Long fingers let a gripper reach round work where its body can't go. Datum: the face on the jaw, z up; x from the gripper's middle plane, jaws closed. The opposite finger mirrors this one.
- Jaw: seat from x 22.5 to 62, 19.4 mm wide; M6 threads at x 30.5 and 54.5, 13.5 mm deep, each with a 10 mm centring sleeve that needs a seat 3 mm deep.
- Each jaw opens 13 mm.
- Work: 60 to 75 mm in diameter, lying across the fingers, centred by them, its axis at least 150 mm below the datum. Parts up to 62 mm enter between the tips.
- Grip: up to 550 N outward on each finger.
- Room: 35 mm along the work's axis, 235 mm below the datum.
- Mass: at most 400 g with screws.
- 800 a year.

A notch with two flanks at about 30 degrees centres the work, 176 mm below the jaw. It is 10 mm deep and can hold 57 to 79 mm. The face beside it stands at x 20, so open tips leave 66 mm for a 62 mm part.

The shank is 20 x 28 mm. Under the foot it sees 550 x 158 / 1,867 = 47 MPa and bends about 0.5 mm at the work. Steel would be stiffer but nearly three times as heavy, far over 400 g. So the finger is milled from 7075-T6 bar and anodised.

The foot points outward and is 18 mm thick; its screw stands free. The inner screw lies inside the shank and is reached through an 11 mm hole from the tip. That hole stops 78 mm below the jaw, 122 mm or 11 diameters deep, which a drill can still manage; a 90 mm screw bridges the rest. The hole opens the notch's floor and the deepest part of its flanks, but the work rests further out on them.

The part in CadQuery (millimetres):

```python
"""Finger. The right finger; z = 0 is the face that sits on the jaw."""

import math
import cadquery as cq

LEAD = 0.3  # lead-in chamfer of seats and spigots
JAW_OUT = 62
JAW_SCREW_X, JAW_SCREW_PITCH = 54.5, 24
JAW_SCREWS = [(JAW_SCREW_X - JAW_SCREW_PITCH, 0), (JAW_SCREW_X, 0)]
JAW_SLEEVE = (10, 6.6, 5.8)
JAW_SEAT = 3
FINGER_IN, FINGER_EDGE = 20, 0.8
SHANK_T, SHANK_W, SHANK_LEAN, COVE_R = 20, 28, 2, 3
FOOT_W, FOOT_T, FOOT_R = 20, 18, 10
VEE_AT, VEE_DEPTH, VEE_FLANK, VEE_R = 154, 10, 17, 10  # the vees centre round work of 60 to 76 mm; over 64 it enters endwise, not between the tips
FINGER_L, VEE_FLAT = 200, 10  # with the lower flank and the tip
RELIEF_D, RELIEF_X, RELIEF_H = 36, 49, 3  # seat of the outer screw, cut from the side by a disc cutter
FINGER_HOLE, KEY_HOLE = 6.8, 11  # the key hole runs from the tip to the inner screw and leaves two lands in the vee
LONG_GRIP = 78  # the inner screw is a long one, since a drill reaches 12 diameters from the tip
LEAN = math.tan(math.radians(SHANK_LEAN))


def rounded(corners, width):
    """A plate through corners (x, z, radius), centred on y = 0."""
    plate = (
        cq.Workplane("XZ", origin=(0, width / 2, 0))
        .polyline([c[:2] for c in corners])
        .close()
        .extrude(width)
    )
    for x, z, r in corners:
        if r:
            plate = plate.edges(cq.selectors.NearestToPointSelector((x, 0, z))).fillet(r)
    return plate


def shank_x(depth):
    """The shank's inner face; it leans inward and meets the web's face where the vee starts."""
    return FINGER_IN + (VEE_AT - depth) * LEAN


def shank_outline():
    floor, flat_end = FINGER_IN + VEE_DEPTH, VEE_AT + VEE_FLANK + VEE_FLAT
    return [(shank_x(0), 0, 0), (FINGER_IN, -VEE_AT, 0), (floor, -VEE_AT - VEE_FLANK, VEE_R), (floor, -flat_end, VEE_R), (FINGER_IN, -flat_end - VEE_FLANK, 0),
            (FINGER_IN, -FINGER_L, 0), (shank_x(FINGER_L) + SHANK_T, -FINGER_L, 0), (shank_x(0) + SHANK_T, 0, 0)]


def foot_outline():
    """The foot, and the web that runs down the inside of the shank."""
    return [(FINGER_IN, 0, 0), (FINGER_IN, -VEE_AT, 0), (shank_x(VEE_AT) + SHANK_T, -VEE_AT, 0), (shank_x(FOOT_T) + SHANK_T, -FOOT_T, FOOT_R), (JAW_OUT, -FOOT_T, 0), (JAW_OUT, 0, 0)]


def side_edges(part):
    return part.faces("|Y").edges().filter(lambda e: e.Center().z < -1)


shank = side_edges(rounded(shank_outline(), SHANK_W)).chamfer(FINGER_EDGE)

section = (
    cq.Sketch()
    .push([(shank_x(0) + SHANK_T / 2, 0)])
    .rect(SHANK_T + 2 * COVE_R, FOOT_W + 2 * COVE_R)
    .reset()
    .vertices()
    .circle(COVE_R, mode="s")
    .reset()
)
coves = cq.Workplane(
    obj=cq.Solid.extrudeLinear(section.faces().val(), cq.Vector(-VEE_AT * LEAN, 0, -VEE_AT))
).intersect(rounded(foot_outline(), SHANK_W))

finger = (
    side_edges(rounded(foot_outline(), FOOT_W))
    .filter(lambda e: e.Center().x > shank_x(0) + SHANK_T)
    .chamfer(FINGER_EDGE)
    .union(coves.add(shank))
)

# The web's chamfers run on as far as the vee
finger = finger.cut(
    cq.Workplane("XY")
    .pushPoints([(FINGER_IN, -FOOT_W / 2), (FINGER_IN, FOOT_W / 2)])
    .polygon(4, 2 * FINGER_EDGE)
    .extrude(-VEE_AT - VEE_FLANK)
)

finger = (
    finger
    .copyWorkplane(cq.Workplane("XY", origin=(RELIEF_X + RELIEF_D / 2, 0, -FOOT_T)))
    .circle(RELIEF_D / 2)
    .cutBlind(-RELIEF_H)
    .copyWorkplane(cq.Workplane("XY"))
    .pushPoints(JAW_SCREWS[:1])
    .circle(FINGER_HOLE / 2)
    .cutBlind(-LONG_GRIP)
    .pushPoints(JAW_SCREWS[1:])
    .circle(FINGER_HOLE / 2)
    .cutBlind(-FOOT_T)
    .pushPoints(JAW_SCREWS)
    .circle(JAW_SLEEVE[0] / 2)
    .cutBlind(-JAW_SEAT)
    .faces(">Z")
    .edges(cq.selectors.RadiusNthSelector(-1))
    .chamfer(LEAD)
    .copyWorkplane(cq.Workplane("XY", origin=(0, 0, -FINGER_L)))
    .pushPoints(JAW_SCREWS[:1])
    .circle(KEY_HOLE / 2)
    .cutBlind(FINGER_L - LONG_GRIP)
)

result = finger
```
